- Holds the top of an outward-swinging glazed door at the end of an oven, and stiffens the upper edges of its doorway.
- The doorway is cut in 1.5 mm sheet steel. Datum: the hinge axis, 8 mm behind the sheet's outer face, and the doorway's top edge.
- The top edge runs level from 12 mm behind the axis to 252.5 mm in front. From there the front edge slopes down, 30° off upright, to a point 323 mm lower.
- The door's upper pivot is a spring-loaded 4 mm pin. It reaches 4.5 mm above the top edge and is drawn down to take the door out.
- The door weighs about 6 kg, with its middle 0.22 m from the axis and its pivots 0.68 m apart. A lower pivot bears the weight.
- Make 80 a year. The doorway must stay its full size.

No weight rests up here. The door only pulls sideways, with 6 x 9.81 x 0.22 / 0.68 = 19 N. A level strip takes that in its own plane, where it is stiff, so 1.5 mm DC01 is plenty.

The strip is 13 mm wide and welded edge-on behind the cover. That spans the hinge axis and reaches 6.5 mm to either side of it. The hole is 4.2 mm for the 4 mm pin and goes right through, so the spring pushes the pin home from below and the door can be tilted out once it is drawn down.

One bend of 60° carries the strip on down the sloping edge for 373 mm. That backs the cut sheet there with the same piece and avoids a joint at the corner. All its metal lies outside the doorway.

It is cut by laser, bent once, and powder coated after welding. The hole is plugged for the coating: 0.08 mm of powder on its wall would leave 4.04 mm for the 4 mm pin, which could then stick.

The part in FreeCAD (millimetres):

```python
"""Door lintel. y runs to the oven's rear and z up; the hinge axis stands at x = 0, y = 187, and the doorway's top edge lies at z = 1514."""

import math
import FreeCAD as App
import Part
from FreeCAD import Vector

SLOPE = 30
LEAN = math.tan(math.radians(SLOPE))
SHEET = 1.5
END_TOP = 1542
END_SEAM = 803
END_DOOR = (-250, 195), (832, 1512), 1190  # y, z, and where its front edge begins to lean
DOOR_GAP = 2
PIVOT_IN = 8
PIVOT_HOLE = 4.2


def both(size, about=0):
    return about - size, about + size


def fold(path, span, t=SHEET):
    """Sheet bent once along a path in y and z, its metal to the right of it; the inside radius is one thickness."""
    a, b, c = [Vector(span[0], y, z) for y, z in path]
    width = Vector(span[1] - span[0], 0, 0)
    m = (b - a).cross(Vector(1, 0, 0)).normalize()
    n = (c - b).cross(Vector(1, 0, 0)).normalize()
    far = b + (m + n) * (t / (1 + m.dot(n)))
    outline = Part.makePolygon([a, b, c, c + n * t, far, a + m * t, a])
    sheet = Part.Face(outline).extrude(width)
    for corner, r in ((b, t), (far, 2 * t)):
        middle = corner + width * 0.5
        sheet = sheet.makeFillet(r, [e for e in sheet.Edges if e.CenterOfMass.distanceToPoint(middle) < 0.001])
    return sheet


def leaning(ys, zs, knee):
    """An outline in y and z whose front edge leans back above knee."""
    return [(ys[0], zs[0]), (ys[1], zs[0]), (ys[1], zs[1]), (ys[0] + (zs[1] - knee) * LEAN, zs[1]), (ys[0], knee)]


DOORWAY = leaning((END_DOOR[0][0] - DOOR_GAP, END_DOOR[0][1] + 2 * DOOR_GAP), (END_DOOR[1][0] - 1, END_DOOR[1][1] + DOOR_GAP), END_DOOR[2] + 1)


def door_frame(path):
    """A strip behind the doorway's edge, with the hole for a pivot."""
    strip = fold(path, both(PIVOT_IN - SHEET))
    pivot = Part.makeCylinder(PIVOT_HOLE / 2, END_TOP - END_SEAM, Vector(0, END_DOOR[0][1] - PIVOT_IN, END_SEAM))
    return strip.cut(pivot)


result = door_frame(DOORWAY[2:])
Part.show(result)
```
